An encoder on top of a gear shaper's positioning gearbox counts the turns of its ball screw. The part wanted closes the gearbox and carries that encoder in line with the screw. Heights are from the housing's top face.

- Housing: 194 mm across, with a 150 mm bore.
- Screw: a 30 mm journal ends level with the face. An 8 mm stub goes on to 14 mm.
- Coupling: 25 mm across, from 4 to 36 mm. Its lower hub is clamped before this part goes on. The upper one, from 25 to 36 mm, is clamped afterwards.
- Encoder: 58 mm synchro flange, seated at 41 mm, with a 50 mm pilot. Three 14 mm clamp washers hold it on a 68 mm circle.
- Cable clip: an M6 thread 53 mm forward of the axis and 25 to the far side.
- Gear oil splashes beneath, and must reach neither the encoder nor the outside.
- We need 20 a year.

Encoder and screw share a small coupling, so the lid centres both: a spigot below for the housing, a cup above for the encoder. It is turned from C45 bar.

The spigot is 149.94 mm in the 150 mm bore, 12 deep, with an O-ring groove. In its underside sits a 30 x 55 x 7 lip seal on the screw's journal, which keeps the oil from the encoder.

The flange is 192 mm across and 8 thick. Its four M6 screws on a 174 mm circle lie near the middle of the housing's rim.

The cup is 84 mm across, because the clamp washers reach 82. Its 50 mm bore takes the encoder's pilot and leaves 12.5 mm round the coupling. A 20 mm window in its side, centred 27 mm up, gives a key access to the upper hub's screw.

The clip's M6 thread stands over the spigot, where the metal is 20 mm thick. It ends blind, so no oil can climb it.

The model, in build123d:

```python
"""Gearbox lid. Its lip seal keeps the gear oil from the encoder."""

import math
from build123d import *

RUN = 0.06
LEAD_IN = 1
EDGE_BREAK = 0.5
RELIEF = (2.5, 0.3, 0.6, 15)
PIVOT_D = 60
PIVOT_SPIGOT = 80
HOUSING_Z = (-48, 232)
WHEEL_ROOM = 150
LID_D, LID_T, LID_PCD = 192, 8, 174
LID_SPIGOT = 12
PIN_COLLAR = 50
SLEEVE_D = 48
CUP_D = 84
LID_CUP = (41, 225, (20, 27, 300))
PITCH = {3: 0.5, 4: 0.7, 5: 0.8, 6: 1, 8: 1.25, 10: 1.5, 12: 1.75, 14: 2, 16: 2}
CLEAR = {3: 3.4, 4: 4.5, 5: 5.5, 6: 6.6, 8: 9, 10: 11, 12: 13.5, 16: 17.5}
SINK = {3: 6, 4: 8, 5: 10, 6: 11, 8: 14, 10: 18, 12: 20}
SEALS = {"Crank seal": (90, 110, 12), "Flywheel seal": (70, 90, 10), "Screw seal": (100, 120, 12),
         "Worm seal": (30, 47, 7), "Lid seal": (30, 55, 7), "Main bearing seal": (75, 100, 10),
         "Paired bearing seal": (70, 100, 10), "Rod seal": (PIN_COLLAR, 62, 7), "Rod cover seal": (SLEEVE_D, 62, 8),
         "Pivot inner seal": (PIVOT_D, 80, 8), "Pivot outer seal": (PIVOT_SPIGOT, 115, 10)}
CORD_GROOVE = (3.3, 2)
ENCODER_PILOT = (50, 4)
CLEAT_H = 5.5
CLEAT_PCD = 68
CLEAT_ANGLES = (10, 130, 250)
CUT = Mode.SUBTRACT
ABOVE, BELOW = (Align.CENTER, Align.CENTER, Align.MIN), (Align.CENTER, Align.CENTER, Align.MAX)
NEAR, DOWN = Rot(90, 0, 0), Rot(180, 0, 0)
FRONT, FAR, REAR = (Rot(0, 0, angle) * NEAR for angle in (90, 180, 270))


def spin(angle):
    return Rot(0, 0, angle)


def lift(z):
    return Pos(0, 0, z)


def polar(radius, angle):
    return radius * math.cos(math.radians(angle)), radius * math.sin(math.radians(angle))


def about(middle, width):
    return middle - width / 2, middle + width / 2


def mid(span):
    return sum(span) / 2


def size(span):
    return abs(span[1] - span[0])


def bolt_circle(pcd, count, z=0, start=0):
    return [Pos(*polar(pcd / 2, start + 360 * k / count), z) for k in range(count)]


LID_SEAT = lift(HOUSING_Z[1])
STANDOFF_SEAT = Pos(53, 25, HOUSING_Z[1] + LID_T)
STANDOFF_HOLE = LID_SEAT.inverse() * STANDOFF_SEAT
LID_SCREWS = bolt_circle(LID_PCD, 4, LID_T)


def cup_window(cup):
    _, _, (_, z, angle) = cup
    return spin(angle) * Pos(CUP_D / 2, 0, z) * FRONT


def cleats_on(cup):
    """The tops of the three synchro clamps."""
    return [spin(angle) * Pos(CLEAT_PCD / 2, 0, cup[0] + CLEAT_H) for angle in CLEAT_ANGLES]


def sector(radii, half, span, middle=0, mode=Mode.ADD):
    with BuildSketch(Plane.XZ.rotated((0, 0, middle - half))) as section:
        with Locations((mid(radii), mid(span))):
            Rectangle(size(radii), size(span))
    revolve(section.sketch, Axis.Z, 2 * half, mode=mode)


def turned(points, mode=Mode.ADD, rounded=(), radius=0):
    """A profile of (radius, z), revolved about z; some of its corners may be rounded."""
    with BuildSketch(Plane.XZ) as section:
        Polygon(*points, align=None)
        if rounded:
            fillet([section.vertices().sort_by_distance(corner)[0] for corner in rounded], radius)
    revolve(section.sketch, Axis.Z, mode=mode)


def stepped(steps, edge=0, mode=Mode.ADD):
    """A stepped shaft or bore along z, both ends chamfered by edge."""
    rim = [(d / 2, z) for d, *span in steps for z in span]
    (r0, z0), (r1, z1) = rim[0], rim[-1]
    if edge:
        rim = [(r0 - edge, z0), (r0, z0 + edge), *rim[1:-1], (r1, z1 - edge), (r1 - edge, z1)]
    turned([(0, z0), *rim, (0, z1)], mode)


def shouldered(steps, edge=LEAD_IN, ground=()):
    """A turned piece with every outer corner chamfered; the steps that are ground end in a relief at their shoulder."""
    points, roots, (width, depth, radius, ramp) = [], [], RELIEF
    for k, (diameter, *span) in enumerate(steps):
        r = diameter / 2
        for z, inward in zip(span, (1, -1)):
            beside = steps[k - inward][0] if 0 <= k - inward < len(steps) else 0
            cut = EDGE_BREAK if beside else edge
            if beside < diameter - 2 * cut:
                corner = [(r - cut, z), (r, z + inward * cut)]
            elif k in ground and beside > diameter + 2 * radius:
                floor = width - depth / math.tan(math.radians(ramp))
                corner = [(r - depth, z), (r - depth, z + inward * floor), (r, z + inward * width)]
                roots.append(corner[0])
            else:
                corner = [(r, z)]
            points += corner[::inward]
    turned([(0, steps[0][1]), *points, (0, steps[-1][2])], rounded=roots, radius=radius)


def drill(places, diameter, depth, align=BELOW):
    with Locations(*places):
        Cylinder(diameter / 2, depth, align=align, mode=CUT)


def seat(places, diameter, depth, edge=LEAD_IN):
    """Bores with a lead-in at the mouth."""
    with BuildPart() as bore:
        turned([(0, -depth), (diameter / 2, -depth), (diameter / 2, -edge), (diameter / 2 + edge, 0), (0, 0)])
    with Locations(*places):
        add(bore.part, mode=CUT)


def tap(places, thread, length):
    """Tapped holes for screws of that length under the head."""
    depth = math.ceil(length + 1.5 * PITCH[thread])
    with BuildPart() as hole:
        stepped([(round(thread - PITCH[thread] + 0.01, 1), -math.ceil(depth + 3 * PITCH[thread]), -depth), (thread, -depth, 0)])
    with Locations(*places):
        add(hole.part, mode=CUT)


def clear(places, thread, depth, sink=0):
    """Clearance holes under the heads, and counterbores over them."""
    drill(places, CLEAR[thread], depth)
    if sink:
        drill(places, SINK[thread], sink, ABOVE)


def cord_groove(bore, z):
    """An O-ring's groove in the spigot for that bore."""
    width, depth = CORD_GROOVE
    sector((bore / 2 - depth, bore / 2), 180, about(z, width), 180, CUT)


def encoder_seat(cup, spigot):
    """The bore for the encoder's pilot and its coupling, the window, and the clamps' threads."""
    top, _, (window, _, _) = cup
    seat([lift(top)], ENCODER_PILOT[0], top + spigot, EDGE_BREAK)
    drill([cup_window(cup)], window, CUP_D / 2)
    tap(cleats_on(cup), 4, 12)


_, seal, width = SEALS["Lid seal"]
with BuildPart() as lid:
    shouldered([(WHEEL_ROOM - RUN, -LID_SPIGOT, 0), (LID_D, 0, LID_T), (CUP_D, LID_T, LID_CUP[0])])
    cord_groove(WHEEL_ROOM, -LID_SPIGOT / 2)
    encoder_seat(LID_CUP, LID_SPIGOT)
    seat([lift(-LID_SPIGOT) * DOWN], seal, width + LEAD_IN)
    clear(LID_SCREWS, 6, LID_T)
    tap([STANDOFF_HOLE], 6, LID_T)

result = lid.part
```
